This hub fixes a blower wheel on its motor shaft. It turns at 2800 rpm and passes up to 4.2 N m.

Distances are from the shaft's shoulder, toward the shaft's end:
- Shaft: 14 mm in diameter, 30 mm long, with a 5 × 5 × 22 mm key and an M5 thread in its end. A 20 mm washer goes under that screw.
- Shoulder: 17 mm across. The motor's stationary face lies level with it and close round it, in a recess 34 mm wide and 2.5 mm deep.
- Wheel: a flat steel disc, 1.52 mm thick, whose rear face must stand at 10.7 mm. It has a 28.1 mm bore and four 5.5 mm holes on a 44 mm circle, for M5 × 8 screws from the front.
- Screw heads on the motor's flange leave a circle of 74 mm free.

Wheels come off for service. The air is damp. Plan for 600 a year.

The hub has to locate the wheel along and across the shaft, and touch nothing that stands still. It is turned from free-cutting steel 11SMnPb30, which suits a part with a bore, several steps and four threads and no welds.

At the motor end a nose 16.5 mm across and 1.5 mm long bears on the 17 mm shoulder alone. The 28 mm body behind it stays 1.5 mm clear of the motor's face. The hub is 31 mm long, 1 mm more than the shaft, so the end screw clamps the hub and not the washer against the shaft.

The flange is 56 mm across and 6 mm thick, with its seat at 10.7 mm. The M5 × 8 screws fill its threads. The 28 mm body centres the disc.

A broached 5 mm keyway takes the torque: 4.2 N m / 7 mm = 600 N, on 2 × 22 mm of key, is 14 MPa. It leaves 4.4 mm of wall in the body and cuts through the thin nose. The hub is zinc plated, with masking where the fit matters.

The model, in build123d:

```python
"""Wheel hub. The shaft's shoulder lies at y = CHEEK, and the shaft's end points toward -y."""

import math
from functools import cache
from build123d import *

CHEEK = 2.66
WHEEL_BACK = -8
HUB_D = 28
HUB_RIM = 56
HUB_PCD = 44
HUB_NOSE = (16.5, 1.5)  # across and long: it bears on the shaft's shoulder alone
MOTOR_SHAFT = (14, 30)
CUT = Mode.SUBTRACT


def polar(r, degrees):
    return r * math.cos(math.radians(degrees)), r * math.sin(math.radians(degrees))


def bolt_circle(d, count, start=0):
    return [polar(d / 2, start + 360 * k / count) for k in range(count)]


def span(size, middle=0):
    return middle - size / 2, middle + size / 2


def outline(plane, corners):
    """A closed sketch through (u, v) or (u, v, radius)."""
    points = [Vector(c[0], c[1]) for c in corners]
    turns = []
    for k, (point, corner) in enumerate(zip(points, corners)):
        radius = corner[2] if len(corner) > 2 else 0
        back, on = (points[k - 1] - point).normalized(), (points[(k + 1) % len(points)] - point).normalized()
        if radius:
            half = math.acos(back.dot(on)) / 2
            leg = radius / math.tan(half)
            turns.append([point + back * leg, point + (back + on).normalized() * (radius / math.sin(half) - radius), point + on * leg])
        else:
            turns.append([point])
    with BuildSketch(plane) as sketch:
        with BuildLine():
            for before, turn in zip(turns[-1:] + turns, turns):
                Line(before[-1], turn[0])
                if len(turn) > 1:
                    ThreePointArc(*turn)
        make_face()
    return sketch.sketch


def turned(profile, axis="Z", mode=Mode.ADD):
    """Revolves a closed profile of (radius, place on the axis)."""
    plane = {"X": Plane.YX, "Y": Plane.XY, "Z": Plane.XZ}[axis]
    revolve(outline(plane, profile), getattr(Axis, axis), mode=mode)


def block(x, y, z, mode=Mode.ADD):
    with Locations((sum(x) / 2, sum(y) / 2, sum(z) / 2)):
        Box(abs(x[1] - x[0]), abs(y[1] - y[0]), abs(z[1] - z[0]), mode=mode)


def bosses(axis, points, d, ends, mode=Mode.ADD):
    """Cylinders along an axis; the points give the two other coordinates in the order x, y, z."""
    k = "XYZ".index(axis)
    with Locations(*[(*p[:k], sum(ends) / 2, *p[k:]) for p in points]):
        Cylinder(d / 2, abs(ends[1] - ends[0]), rotation=[(0, 90, 0), (90, 0, 0), (0, 0, 0)][k], mode=mode)


def holes(axis, points, d, ends):
    bosses(axis, points, d, ends, CUT)


HUB_SCREWS = bolt_circle(HUB_PCD, 4, 45)
HUB_END, HUB_FLANGE, KEYWAY = CHEEK - MOTOR_SHAFT[1] - 1, (WHEEL_BACK, -2), (5, MOTOR_SHAFT[0] / 2 + 2.3)  # DIN 6885 keyway


def hub_profile():
    bore, body, rim, (seat, back) = MOTOR_SHAFT[0] / 2, HUB_D / 2, HUB_RIM / 2, HUB_FLANGE
    nose, relief = HUB_NOSE[0] / 2, CHEEK - HUB_NOSE[1]
    return [(bore + 0.3, CHEEK), (nose, CHEEK), (nose, relief), (body - 0.5, relief), (body, relief - 0.5), (body, back), (rim - 0.5, back), (rim, back - 0.5),
            (rim, seat + 0.5), (rim - 0.5, seat), (body, seat), (body, HUB_END + 1), (body - 1, HUB_END), (bore + 0.5, HUB_END), (bore, HUB_END + 0.5), (bore, CHEEK - 0.3)]


@cache
def make_wheel_hub():
    with BuildPart() as hub:
        turned(hub_profile(), "Y")
        block(span(KEYWAY[0]), (HUB_END, CHEEK), (0, KEYWAY[1]), CUT)
        holes("Y", HUB_SCREWS, 5, HUB_FLANGE)
    return hub.part


result = make_wheel_hub()
```
